Under each leg of a 1,000 kg warehouse cart there must be something to carry the castor; 1,200 a year. The datum is the leg's axis.
- The leg is steel tube, 50 × 50 × 2.5 mm, cut square. Its upper end is closed by the frame.
- The castor's top plate is 104 × 76 mm, with four holes for M8 screws on 86 × 56.
- The screws' heads, 13 mm across, must be reached with a key beside the leg.
- On an uneven floor two legs may carry the whole cart, and with the goods off centre one of them takes 6.2 kN. The castor's wheel touches the floor up to 35 mm to the side of the leg's axis.
- A worn castor has to come off without cutting or grinding.
- The cart is powder-coated in an oven after welding, before the castors are fitted.

A flat plate, welded to the leg and drilled for the castor, is enough. It is 110 × 80 mm, a little larger than the castor's plate, and laser-cut from 9.53 mm S235.

The castor's trail tips the plate with 6,200 × 35 = 217 N m. Across the 86 mm spacing that adds 2.5 kN at the pair of screws on the wheel's side, where half the load, 3.1 kN, already presses upward. Together they make 5.6 kN, 18 mm outside the leg's face. That bends the plate with 101 N m. Its section modulus is 80 × 9.53² / 6 = 1,211 mm³, so the stress is 84 MPa. The steel yields at 235 MPa, which leaves a factor of 2.8 for kerbs and knocks.

The same 18 mm leaves 11.5 mm between a screw's head and the leg, so a key goes in. Four 9 mm holes take the M8 screws with nuts below, and the castor can be changed by hand. A 10 mm hole in the middle vents the leg in the oven. The corners are rounded to 3 mm, and the plate is small enough to have its edges tumbled.

The model, in build123d:

```python
"""Cart foot."""

from build123d import *

T_PAD = 9.53
CLEAR = {3: 3.4, 4: 4.5, 5: 5.5, 6: 6.6, 8: 9, 10: 11, 12: 13.5, 16: 17.5}
FOOT = (110, 80)
FOOT_HOLES = (86, 56)


def corners_of(w, h, centre=(0, 0)):
    return [(centre[0] + i * w / 2, centre[1] + j * h / 2) for i in (-1, 1) for j in (-1, 1)]


def block(size, z=0, x=0, y=0, mode=Mode.ADD):
    with Locations((x, y, z)):
        Box(*size, align=(Align.CENTER, Align.CENTER, Align.MIN), mode=mode)


def holes(d, places):
    with Locations(*places):
        Hole(d / 2)


with BuildPart() as foot:
    block((*FOOT, T_PAD))
    fillet(foot.edges().filter_by(Axis.Z), 3)
    holes(CLEAR[8], corners_of(*FOOT_HOLES))
    holes(10, [(0, 0)])  # vents the leg

result = foot.part
```
